A head rest hangs on a webbing band, and this part presses one end of the band, 25 mm wide and 1 mm thick, against a block 20 mm wide and 35 mm high. Two 2.9 × 13 mm screws, 12.8 mm apart across the block at half its height, go through part and band into pilots 13 mm deep; their heads are 5.5 mm wide and 2.4 mm high. The band pulls with 34 N, about 23 degrees off the line of the screws, while the part's outer side leans on the cloth back of the head pad with 23 N as the pad rocks up and down by 15 degrees; two are fitted to each of 1,500 products a year.

Two things matter: the band mustn't creep out, and nothing hard may dig into the pad.

For the grip, the flat side has four ridges, each 25 mm long and 0.25 mm high. They lie roughly across the pull and bite into the webbing, so the eyes round the screws don't carry the load alone. The plate is 22 × 32 mm and covers the slanted band but for two small corners. I mould it in PA6-GF30, so that it stays stiff between the screws.

For the pad, the outer side is crowned on a 45 mm radius over its height and rounded at the rim, so the pad rolls on it as it rocks. At its crest the part is 5.6 mm thick. The screws seat on a 2 mm floor in 6.2 mm counterbores, which puts their heads 1.2 mm below the surface.

A hollow 2 mm deep between the screws thins the thickest spot.

The part in CadQuery (millimetres):

```python
"""Band clamp."""

import cadquery as cq

DRAFT = 1
WALL = 1.5
BLOCK_R = 1
CLAMP_T, CLAMP_W, CLAMP_H, CLAMP_R, CLAMP_CROWN = 5.6, 22, 32, 2, 45  # its crowned face leans on the pad's wing
CLAMP_FLOOR, COUNTERBORE_D = 2, 6.2  # the screws' heads lie 1.2 below that face
CLAMP_HOLLOW = (3.4, 16, 2)  # width, height and depth of the hollow between the screws
TEETH_X = (2.8, 9)
BITE = 0.25
PAD_SCREW_Y = 6.4
PAD_CLEAR_D = 3.2
BAND_W = 25


def clamp_hollow():
    profile = cq.Sketch().rect(*CLAMP_HOLLOW[:2]).vertices().fillet(BLOCK_R)
    return cq.Workplane("XY").placeSketch(profile).extrude(CLAMP_HOLLOW[2], taper=DRAFT)


hollow = clamp_hollow()
outline = cq.Sketch().rect(CLAMP_W, CLAMP_H).vertices().fillet(CLAMP_R)
crown = (
    cq.Workplane("YZ")
    .center(0, CLAMP_T - CLAMP_CROWN)
    .circle(CLAMP_CROWN)
    .extrude(CLAMP_W, both=True)
)
teeth = (
    cq.Workplane("XY")
    .pushPoints([(side * x, 0) for x in TEETH_X for side in (-1, 1)])
    .rect(WALL, BAND_W)
    .extrude(-BITE, taper=45)
)
screws = [(-PAD_SCREW_Y, 0), (PAD_SCREW_Y, 0)]
counterbores = (
    cq.Workplane("XY", origin=(0, 0, CLAMP_FLOOR))
    .pushPoints(screws)
    .circle(COUNTERBORE_D / 2)
    .extrude(CLAMP_T, taper=-DRAFT)
)
clearances = cq.Workplane("XY").pushPoints(screws).circle(PAD_CLEAR_D / 2).extrude(CLAMP_T)

clamp = (
    cq.Workplane("XY")
    .placeSketch(outline)
    .extrude(CLAMP_T + 1, taper=DRAFT)
    .intersect(crown)
    .faces(">Z")
    .edges()
    .fillet(BLOCK_R)
    .union(teeth)
    .cut(counterbores)
    .cut(clearances)
    .cut(hollow)
)

result = clamp
```
